A robot's hollow upper arm has an opening at the shoulder, through which a fitter reaches the joint's screws. A 42 mm cable conduit also enters there and moves as the arm swings. The raw cast edge of the opening needs a clean frame.

- The frame lies on a flat machined face. Its datum is the centre of the opening's large end; x points along the arm.
- The opening is a teardrop round two circles: radius 84 mm at the datum and radius 36 mm at x = 128 mm. It must stay fully open.
- The face has M5 threads at (182, ±24) and at 92 mm radius, 105° either side of x.
- No load but a hand or the conduit leaning on it.
- It is seen and touched. 120 a year.

With no real load, thin sheet is enough, and a flat frame with a curved window suits laser cutting. I use 2 mm DC01, which takes powder coat well.

The window repeats the teardrop exactly, so it takes nothing from the access. Round the large end the frame is 16 mm wide, out to 100 mm radius. The 5.5 mm screw holes at 92 mm radius then have about 5 mm of metal each side. Toward the elbow the sides run straight to an end 80 mm wide at x = 200 mm. The two screws there sit midway between the window's tip and that end.

The edges of the outline and the window are broken by 0.3 mm on both faces, because hands and the conduit rub on them. Those of the screw holes stay as cut, since the screw heads cover them.

The part in build123d (millimetres):

```python
"""Shoulder rim."""

import math
from collections import namedtuple
from build123d import *

Holes = namedtuple("Holes", "kind plane points d depth")
PITCH = {3: 0.5, 4: 0.7, 5: 0.8, 6: 1, 8: 1.25, 10: 1.5, 12: 1.75, 16: 2}
TAP_DRILL = {3: 2.5, 4: 3.3, 5: 4.2, 6: 5, 8: 6.8, 10: 8.5, 12: 10.2, 16: 14}
CLEAR = {3: 3.4, 4: 4.5, 5: 5.5, 6: 6.6, 8: 9, 10: 11, 12: 13.5, 16: 18}
LEAD_IN = 0.5
HAND_BREAK = 0.3
FACE_CORD = 1.5
GROOVE_W = 2


def polar(r, angle, at=(0, 0)):
    return at[0] + r * math.cos(math.radians(angle)), at[1] + r * math.sin(math.radians(angle))


def up(z):
    return Plane.XY.offset(z)


def cord(bore):
    """The thickness of a gland's O-ring."""
    return 1.5 if bore >= 100 else 1


def bevel(kind, bore):
    """The chamfer at a hole's mouth. That of a gland squeezes its O-ring by 18% and is filled to 80%."""
    return {"seat": LEAD_IN, "gland": 1.4 * cord(bore)}.get(kind, 0)


OPENINGS = [(84, 36, 128), (60, 26, 88)]  # teardrops: large radius, small radius, distance
RIM_W, RIM_T, RIM_ENDS = 16, 2, [(200, 40), (146, 32)]
RIM_TAPS = [[(182, -24), (182, 24), polar(92, 105), polar(92, -105)], [(130, -19), (130, 19), polar(68, 105), polar(68, -105)]]


def corners(points):
    """A closed outline (x, y, radius) as its corners: where each rounding starts, its middle and where it ends."""
    out = []
    for before, point, after in zip(points[-1:] + points[:-1], points, points[1:] + points[:1]):
        p = Vector(*point[:2])
        a, b = (Vector(*before[:2]) - p).normalized(), (Vector(*after[:2]) - p).normalized()
        if len(point) > 2:
            half = math.acos(a.dot(b)) / 2
            out.append((p + a * (point[2] / math.tan(half)), p + (a + b).normalized() * (point[2] / math.sin(half) - point[2]), p + b * (point[2] / math.tan(half))))
        else:
            out.append((p, None, p))
    return out


def outline(points):
    """The face inside an outline (x, y, radius)."""
    bends, edges = corners(points), []
    for (start, middle, end), after in zip(bends, bends[1:] + bends[:1]):
        edges += [Edge.make_three_point_arc(start, middle, end)] if middle else []
        edges += [Edge.make_line(end, after[0])] if (after[0] - end).length > 1e-6 else []
    face = Face(Wire(edges))
    return face if face.normal_at().Z > 0 else -face


def box(x0, x1, y0, y1, *r):
    return [(x0, y0, *r), (x1, y0, *r), (x1, y1, *r), (x0, y1, *r)]


def teardrop(big, small, apart, x=0):
    """The outline round two circles on the x axis."""
    a = math.degrees(math.acos((big - small) / apart))
    b = 180 - a
    return [(*polar(small / math.cos(math.radians(a / 2)), s * a / 2, (x + apart, 0)), small) for s in (-1, 1)] + [
        (*polar(big / math.cos(math.radians(b / 2)), 180 + s * b / 2, (x, 0)), big) for s in (-1, 1)]


def slab(points, plane, amount, mode=Mode.ADD):
    extrude(plane * outline(points), amount, dir=plane.z_dir, mode=mode)


def pierce(holes):
    for kind, plane, points, d, depth in holes:
        if kind == "slot":
            a, b = (Vector(*p) for p in points)
            along = Plane(plane.from_local_coords(a), plane.from_local_coords(b) - plane.from_local_coords(a), plane.z_dir)
            slab(box(-d / 2, (b - a).length + d / 2, -d / 2, d / 2, d / 2), along, -depth, Mode.SUBTRACT)
            continue
        r, c = d / 2, bevel(kind, d)
        mouth = [(0, 0), (r + c, 0), (r, -c)] if c else [(0, 0), (r, 0)]
        floor = [(TAP_DRILL[d] / 2, -depth), (TAP_DRILL[d] / 2, -depth - 2 * PITCH[d]), (0, -depth - 2 * PITCH[d])] if kind == "tap" else [(0, -depth)]
        profile = box(*((d + FACE_CORD + s * GROOVE_W) / 2 for s in (-1, 1)), -depth, 0) if kind == "groove" else [*mouth, (r, -depth), *floor]
        tool = Solid.revolve(Plane.XZ * outline(profile), 360, Axis.Z)
        add([plane * Pos(x, y) * tool for x, y in points], mode=Mode.SUBTRACT)


def rim(k):
    """The outline of the rim plate round an opening of the upper arm."""
    r, (x, half) = OPENINGS[k][0] + RIM_W, RIM_ENDS[k]
    wrap = math.pi - math.atan2(half, x) - math.acos(r / math.hypot(x, half))
    return [(x, -half, 4), (x, half, 4), (-r, r * math.tan(wrap / 2), r), (-r, -r * math.tan(wrap / 2), r)]


RIM_HOLES = [[Holes("drill", up(RIM_T), taps, CLEAR[5], RIM_T)] for taps in RIM_TAPS]
points = rim(0)
thickness = RIM_T
holes = RIM_HOLES[0]
windows = [teardrop(*OPENINGS[0])]
edge = HAND_BREAK

with BuildPart() as part:
    slab(points, Plane.XY, thickness)
    for window in windows:
        slab(window, Plane.XY, thickness, Mode.SUBTRACT)
    if edge:
        chamfer(part.faces().filter_by(Axis.Z).edges(), edge)
    pierce(holes)

result = part.part
```
